The roll axis of a robot's forearm is driven through three spur stages. This gear is the driven wheel of the middle one.

- It meshes with a pinion of 17 teeth, module 2, 20°, at 85 mm between centres. The pinion's teeth are 30 mm long.
- It sits on a ground shaft seat of 38.06 mm, 28 mm long, against a 42 mm shoulder. The shaft has a keyseat for a 10 x 8 x 25 key, sunk 5 mm.
- Another wheel turns 8 mm beyond the shoulder side, so nothing may stand out there.
- Torque is 250 N m continuous and 625 N m at peak, in both directions, at up to 142 rpm in oil. The hub must not work loose under reversals.
- 150 a year.

The centre distance sets the size: 85 mm at module 2 is 85 teeth together, so this wheel has 68.

Reversing torque would hammer a loose key, so friction has to do the work. The bore is ground to 38.00 mm, and the wheel is shrunk on with 0.06 mm of interference. That presses with about 149 MPa, and at a friction of 0.12 over 28 mm it holds roughly 1.1 kN m, against 625 N m. The keyway, 10.06 mm wide, is the reserve.

The wheel is a plain disc 28 mm thick. It uses the full seat for grip and leaves the pinion 1 mm over at each side. Without a hub it clears the wheel next to it.

It is turned and hobbed from 16MnCr5, then case-hardened. Only the bore is ground afterwards, which saves tooth grinding.

CAD program (FreeCAD, mm):

```python
"""Second wheel."""

import math
import FreeCAD as App
import Part
from FreeCAD import Vector

BACKLASH = 0.02


def polar(radius, angle):
    return Vector(radius * math.cos(math.radians(angle)), radius * math.sin(math.radians(angle)), 0)


def teeth(module, count):
    """An involute spur gear of 20 degrees with a tooth on the u axis."""
    pitch = module * count / 2
    base, root, tip = pitch * math.cos(math.radians(20)), pitch - 1.25 * module, pitch + module

    def half(r):
        involute = lambda a: math.tan(a) - a
        return math.degrees((math.pi / 2 - BACKLASH) / count + involute(math.radians(20)) - involute(math.acos(min(base / r, 1))))

    low = max(base, root)
    flank = [low + (tip - low) * f for f in (0, 0.1, 0.3, 0.6, 1)]

    def side(middle, s):
        edges = []
        if base > root:
            edges.append(Part.makeLine(polar(root, middle + s * half(root)), polar(base, middle + s * half(base))))
        curve = Part.BSplineCurve()
        curve.interpolate([polar(r, middle + s * half(r)) for r in flank])
        edges.append(curve.toShape())
        return edges

    edges = []
    for k in range(count):
        middle = 360 * k / count
        edges += side(middle, -1)
        edges.append(Part.Arc(*(polar(tip, middle + s * half(tip)) for s in (-1, 0, 1))).toShape())
        edges += reversed(side(middle, 1))
        edges.append(Part.makeLine(polar(root, middle + half(root)), polar(root, middle + 360 / count - half(root))))
    return Part.Face(Part.Wire(edges))


module, count, width = 2, 68, 28
shaft, key_width, key_height, sunk = 38, 10, 8, 5  # DIN 6885 A

bore = shaft / 2
keyway_top = bore + key_height - sunk + 0.3
keyway_width = key_width + 0.06

# The bore and its keyway in one profile
y = keyway_width / 2
x = math.sqrt(bore**2 - y**2)
arc = Part.Arc(Vector(x, y, 0), Vector(-bore, 0, 0), Vector(x, -y, 0)).toShape()
keyway = Part.makePolygon([Vector(x, -y, 0), Vector(keyway_top, -y, 0), Vector(keyway_top, y, 0), Vector(x, y, 0)])
opening = Part.Face(Part.Wire([arc] + keyway.Edges))

wheel = teeth(module, count).extrude(Vector(0, 0, width))
result = wheel.cut(opening.extrude(Vector(0, 0, width)))
Part.show(result)
```
